Design the frame that locates and seals a stock HEPA cell in an air shower's wall. The cell is 610 x 610 x 69, made to a minus tolerance, and weighs 3.6 kg. It stands upright and is changed by one person, who needs both hands for the clamps.

All sizes are from the cell's centre and from the upright sheet that carries your frame.

- That sheet has a 558 square window. A sealing bead 6 wide runs round it, inside your opening.
- The cell's gasket is 606 square outside, 16 wide and 6 thick, and is squeezed by 2.
- Four clamp lugs sit on your outside, two above and two below, 306.7 from the centre and 295 to either side. Their legs start 12.2 off the sheet.
- Gasket force is about 1000 N, or 1800 with the clamps screwed right down; both are estimates.

Filtered air and isopropanol touch it. 480 a year.

A gasket seals only on a flat face, and thin sheet stays flat only if its edges are held. So this is a shallow tray: 1.2 sheet of 304, laser cut, four walls folded up, relieved corners welded shut, then passivated.

It measures 613.4 outside and 611 inside, which leaves 0.5 round the cell. The window is 570. The gasket's inner edge lies at 574, so its whole width is supported, and the step to the carrier's 558 window is the 6 that the bead needs.

Three walls are 40 deep. The lugs' legs start 12.2 up, so about 28 of each upper leg lies on its wall for welding.

The lower wall is 70 deep, because the loose cell stands on it. With the gasket unsqueezed, the cell's middle is 1.2 + 6 + 34.5 = 42 from the carrier. On a wall of 40 it would tip out; on 70 it stays while the clamps go on.

The part in CadQuery (millimetres):

```python
"""Filter holder. The gasket of an EN 1822 cell 610 x 610 seals on its floor; its walls, welded at the corners, locate the cell and keep that floor flat.

The cell stands on the deep lower wall until it is clamped."""

import cadquery as cq

SKIN = 1.2
FIT = 0.2
HEPA = 610
HEPA_RIM = 20
HOLDER_PLAY = 0.5
HOLDER_D = 40
HOLDER_LEDGE = 70
HOLDER_WINDOW = HEPA - 2 * HEPA_RIM
HOLDER = HEPA + 2 * (HOLDER_PLAY + SKIN)


def folded(span, high, t):
    """Section of a bent sheet, folded up at span / 2 with an inside radius of one thickness."""
    start, bend, wall = span / 2 - 3 * t, span / 2 - 2 * t, span / 2
    return (
        cq.Workplane("XZ")
        .moveTo(start, 0)
        .lineTo(bend, 0)
        .tangentArcPoint((wall, 2 * t), relative=False)
        .lineTo(wall, high)
        .lineTo(wall - t, high)
        .lineTo(wall - t, 2 * t)
        .tangentArcPoint((bend, t), relative=False)
        .lineTo(start, t)
        .close()
    )


def tray(length, width, depth, t, ledge=0):
    """A sheet on z = 0 with four edges folded up and its corners relieved; ledge deepens the edge at -y."""
    piece = cq.Workplane("XY").box(length - 6 * t, width - 6 * t, t, centered=(True, True, False))
    for k, (span, run, high) in enumerate([(length, width, depth), (width, length, depth), (length, width, depth), (width, length, ledge or depth)]):
        edge = folded(span, high, t).extrude(run / 2 - t - FIT, both=True)
        piece = piece.union(edge.rotate((0, 0, 0), (0, 0, 1), 90 * k))
    reliefs = cq.Workplane("XY").rect(length, width, forConstruction=True).vertices().box(6 * t, 6 * t, 6 * t)
    return piece.cut(reliefs)


def filter_window(side, t):
    return cq.Workplane("XY").rect(side, side).extrude(t).edges("|Z").fillet(5)


result = tray(HOLDER, HOLDER, HOLDER_D, SKIN, ledge=HOLDER_LEDGE).cut(filter_window(HOLDER_WINDOW, SKIN))
```
